Screws and wire ends fall on a linear module. This part roofs its mechanism while the carriage runs below, with arms that reach up on both sides.

Datum: base's front end (x), centre line (y), bed (z).

- Front support: bearing block top at z 69.5, two M4 threads at x 2, y ±25.
- Rear support: a notch in the belt housing, x 434 to 446, 111 wide, floor z 61. Its end wall has two 3.4 holes at y ±47.5, z 65.5. No screw can be reached there.
- A removable end cap stands in front, from x -6.4 forward.
- Carriage: top z 66 within y ±36, a nipple to z 69.2 within y ±18, deck z 56.5 further out, arms from y ±56.
- A tooling plate passes at z 78.
- It must slide out forward with the tooling on.
- 1,000 a year.

It is a long roof of one section, so it is extruded in 6063-T6, sawn to 452 and anodised.

The section is 109 wide, which leaves 1.5 to the carriage's arms and 1 in the notch. Its top is at z 73.5, 4.5 under the tooling plate, and its skirts end at z 61, 4.5 above the deck. The walls are 2 thick, and 2.5 in the raised middle, so the underside lies at z 71 and clears the nipple.

Two ribs, 12 wide, come down to z 69.5 and rest on the bearing block. There the metal is 4 thick: 2.2 sinks the button heads flush and 1.8 stays under them.

At the rear two spring pins hook into the housing's holes, so no screw is needed there. The die forms a slit port for each, 2.5 wide, which guides the 3 mm drill. The pins sit 8 deep and stand out 4. With the end cap and the two screws off, the cover pulls forward.

CAD program (OpenSCAD, mm):

```openscad
// Top cover. Origin: front end, at the skirts' lower edge.

$fn = 96;

CLEAR_4 = 4.5;
EDGE = 0.5;
DRILL_POINT = 118;
BASE_L = 434;
COVER_X = -6;
COVER_W = 109;
COVER_Z0 = 61;
TOP_Z = 73.5;
CROWN_W = 65.5;
CROWN_STEP = 0.5;
LAND_W = 71;
COVER_SLOPE = 13;
COVER_R = 4;
LAND_Z = TOP_Z - CROWN_STEP;
COVER_SCREW_X = 2;
COVER_SCREW_SPAN = 50;
COVER_SINK_D = 8;
COVER_SINK = 2.2;
COVER_WALL = 2;
COVER_RIB_W = 12;
COVER_RIB_Z = 69.5;
COVER_PORT = [47.5, 65.5];
COVER_PORT_D = 6.5;
COVER_PORT_SLIT = 1.3;
COVER_PORT_R = 0.8;
COVER_PIN_D = 3;
COVER_PIN_DEPTH = 8;
NOTCH_L = 12;
COVER_L = BASE_L + NOTCH_L - COVER_X;
eps = 0.01;

function both_sides(half) =
    concat(half, [for (i = [len(half) - 1 : -1 : 0]) [-half[i].x, half[i].y]]);

function arc(centre, r, from, to) =
    let (n = ceil(abs(to - from) / 360 * $fn))
    [for (i = [0 : n]) centre + r * [cos(from + (to - from) * i / n), sin(from + (to - from) * i / n)]];

// Rounded corner between an upright at y and the slope that leaves the land at height z
function slope_corner(y, z, r) =
    arc([y - r, z - (y - r - LAND_W / 2) * tan(COVER_SLOPE) - r / cos(COVER_SLOPE)],
        r, 0, 90 - COVER_SLOPE);

module drill(d, depth) {
    translate([0, 0, -depth]) cylinder(d = d, h = depth + eps);
}

// A drilled hole that ends in the drill's point.
module blind(d, depth) {
    rotate_extrude()
        polygon([[0, -depth - d / 2 / tan(DRILL_POINT / 2)], [d / 2, -depth], [d / 2, eps], [0, eps]]);
}

// The top cover's section before it is hollowed.
module cover_skin() {
    polygon(both_sides(concat(
        arc([COVER_W / 2 - EDGE, COVER_Z0 + EDGE], EDGE, -90, 0),
        slope_corner(COVER_W / 2, LAND_Z, COVER_R),
        [[LAND_W / 2, LAND_Z], [CROWN_W / 2, LAND_Z], [CROWN_W / 2, TOP_Z]]
    )));
}

// The hollow, drawn around the ports
module cover_room() {
    under_z = LAND_Z - COVER_WALL;
    skirt = COVER_W / 2 - COVER_WALL;
    port_y = COVER_PORT.x;
    gap_z = COVER_PORT.y + COVER_WALL / 2;
    flank = COVER_PORT_D / 2;
    rib_in = (COVER_SCREW_SPAN - COVER_RIB_W) / 2;
    rib_out = (COVER_SCREW_SPAN + COVER_RIB_W) / 2;
    rib_h = under_z - COVER_RIB_Z;
    r = COVER_PORT_R;

    polygon(both_sides(concat(
        [[skirt + EDGE, COVER_Z0 - eps]],
        arc([skirt + EDGE, COVER_Z0 + EDGE], EDGE, 270, 180),
        arc([skirt - r, gap_z - r], r, 0, 90),
        arc([port_y + flank + r, gap_z - r], r, 90, 180),
        arc(COVER_PORT, flank, 0, -180),
        slope_corner(port_y - flank, under_z, r),
        [[LAND_W / 2, under_z], [rib_out + rib_h, under_z], [rib_out, COVER_RIB_Z],
         [rib_in, COVER_RIB_Z], [rib_in - rib_h, under_z]]
    )));
}

module cover_profile() {
    translate([0, -COVER_Z0])
        difference() {
            cover_skin();
            cover_room();
            // Ports for the pins, open downward
            for (p = both_sides([COVER_PORT]))
                translate(p) {
                    circle(d = COVER_PIN_D - EDGE);
                    translate([-COVER_PORT_SLIT / 2, -COVER_PORT_D])
                        square([COVER_PORT_SLIT, COVER_PORT_D]);
                }
        }
}

module cover() {
    difference() {
        rotate([90, 0, 90]) linear_extrude(COVER_L) cover_profile();

        for (side = [-1, 1])
            translate([COVER_SCREW_X - COVER_X, side * COVER_SCREW_SPAN / 2, TOP_Z - COVER_Z0]) {
                drill(COVER_SINK_D, COVER_SINK);
                drill(CLEAR_4, TOP_Z - COVER_RIB_Z + eps);
            }

        for (p = both_sides([COVER_PORT]))
            translate([COVER_L, p.x, p.y - COVER_Z0])
                rotate([0, 90, 0]) blind(COVER_PIN_D, COVER_PIN_DEPTH);
    }
}

cover();
```
